This cover closes the rear of a robot's base and is where supply cables and air arrive. Datum: the base's rear face, y = 0, with x across from its middle and z up from its foot.

- The face spans x ±165 and z 0 to 186. Its opening is x ±135, z 52 to 168. M6 threads stand at x ±149, z 52 and 168.
- Two size 10 B panel connectors: window 66 x 35, M4 screws on 83 x 32. They stand 20 out from their wall and 22 in.
- One air fitting, M16 x 1.5.
- Inside: a circuit board with M3 holes on 82 x 40, and a battery 76 x 36 x 32 with M3 ears 90 apart.
- The floor plate ends 115 behind the face; stay within it.
- Trolleys knock against it; coolant mist.
- 1,200 a year.

The cover has to be a deep box with a sunken panel and bosses on its inside. Sand-cast A356 gives all of that in one piece, and 1,200 a year would hardly carry a die. The walls are 6 thick and drafted. Between the sunken panel's upper wall and the roof, separate walls would leave the core a fin of sand only 2.7 to 4 thick and 24 deep, which would break off. So that slot is filled with metal over its whole depth, from one upper screw corner to the other. This makes a bar 16 to 17 thick, and the four screw corners are cast solid, 26 to 27 square; bar and corners need feeders at the foundry.

It is 90 deep, which leaves room for battery, board and cable bends and stays 25 inside the plate's edge. The connectors sit in a recess 24 deep, so their 20 mm housings lie 4 behind the outer face, where a trolley doesn't reach them, though it can reach the plugs.

Board and battery stand on bosses 7 high. With the wall behind them that is 13 of metal, enough for blind M3 threads 8 deep that don't break through. Each corner is filled for its M6 screw and counterbored from outside to leave a grip of 26, so short screws do. The filling reaches 12 from the screw's axis, which leaves 6 of wall beside the 11 mm counterbore; a reach of 8 would leave only 2, and a core that lies 2 off would open the box to the coolant. The joint face is milled flat for sealant.

The model, in CadQuery:

```python
"""Connector cover."""

import cadquery as cq

STOCK = 3  # on the machined faces of castings
DRAFT = 1.5
PITCH = {3: 0.5, 4: 0.7, 5: 0.8, 6: 1, 8: 1.25, 10: 1.5, 12: 1.75, 16: 2, 20: 2.5}
CLEARANCE = {3: 3.4, 4: 4.5, 5: 5.5, 6: 6.6, 8: 9, 10: 11, 12: 13.5, 16: 17.5, 20: 22}
COUNTERBORE = {3: 6.5, 4: 8, 5: 10, 6: 11, 8: 15, 10: 18, 12: 20, 16: 26, 20: 33}


def inset(area, wall):
    """The same outline one wall further in."""
    x0, x1, z0, z1, r = area
    return x0 + wall, x1 - wall, z0 + wall, z1 - wall, r - wall


def drafted(area, y, height, edge=0, draft=DRAFT):
    """A prism that narrows from its parting plane, with its far edge rounded. A positive height goes towards -Y."""
    x0, x1, z0, z1, r = area
    way = -1 if height > 0 else 1
    plane = cq.Plane(origin=((x0 + x1) / 2, y, (z0 + z1) / 2), xDir=(1, 0, 0), normal=(0, way, 0))
    face = cq.Sketch().rect(x1 - x0, z1 - z0).vertices().fillet(r)
    prism = cq.Workplane(plane).placeSketch(face).extrude(abs(height), taper=draft)
    if edge:
        prism = prism.faces("<Y" if height > 0 else ">Y").edges().fillet(edge)
    return prism


def cylinders(places, d, y, height):
    """Round tools at these (x, z). A positive height goes towards -Y."""
    return cq.Workplane("XZ", origin=(0, y, 0)).pushPoints(places).circle(d / 2).extrude(height)


def turned(section):
    """Revolves a half section (radius, height) about the Y axis."""
    return cq.Workplane("XY").polyline(section).close().revolve(360, (0, 0, 0), (0, 1, 0))


BOX_W = 330
BOX_H = 186
COVER_Z, COVER_DEPTH, COVER_WALL, COVER_GRIP = 36, 90, 6, 26
COVER_SCREWS = [(x, z) for x in (-149, 149) for z in (52, 168)]
RECESS, RECESS_DEPTH = (-132, 132, 110, 168), 24
INLETS, INLET_Z, INLET_WINDOW, INLET_HOLES = (-78, 22), 139, (66, 35), (83, 32)  # size 10 B rectangular connectors
AIR_INLET_X, BULKHEAD = 104, 16
BOARD_HOLES = (82, 40)
BASE_BOARD, BATTERY, BATTERY_SCREWS, BOSS_H = (60, 73), (-70, 73), 90, 7  # on the inside of the connector cover


def board_holes(u, v):
    return [(u + i * BOARD_HOLES[0] / 2, v + j * BOARD_HOLES[1] / 2) for i in (-1, 1) for j in (-1, 1)]


COVER_OUTLINE = (-BOX_W / 2, BOX_W / 2, COVER_Z, BOX_H, 14)
COVER_BOSS_Y = -COVER_DEPTH + COVER_WALL + BOSS_H
RECESS_Y = RECESS_DEPTH - COVER_DEPTH
BATTERY_HOLES = [(BATTERY[0] + side * BATTERY_SCREWS / 2, BATTERY[1]) for side in (-1, 1)]
BOSSES = board_holes(*BASE_BOARD) + BATTERY_HOLES
INLET_SCREWS = [(x + i * INLET_HOLES[0] / 2, INLET_Z + j * INLET_HOLES[1] / 2) for x in INLETS for i in (-1, 1) for j in (-1, 1)]


def connector_cover_body():
    body = drafted(COVER_OUTLINE, STOCK, COVER_DEPTH + STOCK, 7)
    return body.cut(drafted((*RECESS, 6), -COVER_DEPTH - 1, -RECESS_DEPTH - 1, 2))


def connector_cover_core():
    back = COVER_WALL - COVER_DEPTH
    core = drafted(inset(COVER_OUTLINE, COVER_WALL), STOCK, STOCK - back, 3)
    # the metal round the recess runs up into the roof, so that no thin fin of sand stands between them
    core = core.cut(drafted(inset((*RECESS[:3], BOX_H, 6), -COVER_WALL - 1), back - 1, -RECESS_DEPTH - 1, 3))
    for x, z in COVER_SCREWS:  # each corner is filled for its screw, with a full wall beside the counterbore
        x0 = x - 12 - 18 * (x < 0)
        z0 = z - 12 - 18 * (z < INLET_Z)
        core = core.cut(drafted((x0, x0 + 42, z0, z0 + 42, 3), back - 1, back - STOCK - 1, draft=0.5))
    boss = turned([(0, -1), (4.5, -1), (3.5, BOSS_H + 1), (0, BOSS_H + 1)])
    for x, z in BOSSES:
        core = core.cut(boss.translate((x, back, z)))
    for x in INLETS:
        w, h = INLET_WINDOW[0] / 2 + 1, INLET_WINDOW[1] / 2 + 1
        core = core.union(drafted((x - w, x + w, INLET_Z - h, INLET_Z + h, 3), RECESS_Y + 10, 18))
    return core


cover = connector_cover_body().cut(connector_cover_core())

# the joint face
cover = cover.cut(
    cq.Workplane("XZ", origin=(0, 0, (COVER_Z + BOX_H) / 2))
    .rect(BOX_W + 10, BOX_H - COVER_Z + 10)
    .extrude(-2 * STOCK)
)

# bosses: faced, then tapped M3; the blind holes end in the drill's point
cover = cover.cut(cylinders(BOSSES, COUNTERBORE[5], COVER_BOSS_Y, -2))
r, core_r, depth = 3 / 2, 3 / 2 - PITCH[3] / 2, 8
end = -depth - 2 * PITCH[3]
tapped = turned([(0, 0), (r, 0), (r, -depth), (core_r, -depth), (core_r, end), (0, end - 0.18 * 3)])
for x, z in BOSSES:
    cover = cover.cut(tapped.translate((x, COVER_BOSS_Y, z)))

cover = (
    cover
    # cover screws
    .cut(cylinders(COVER_SCREWS, CLEARANCE[6], STOCK, COVER_GRIP + STOCK))
    .cut(cylinders(COVER_SCREWS, COUNTERBORE[6], -COVER_GRIP, COVER_DEPTH - COVER_GRIP))
    # connector screws and air inlet, through the floor of the recess
    .cut(cylinders(INLET_SCREWS, 4, RECESS_Y, -COVER_WALL))
    .cut(cylinders([(AIR_INLET_X, INLET_Z)], BULKHEAD, RECESS_Y, -COVER_WALL))
)

result = cover
```
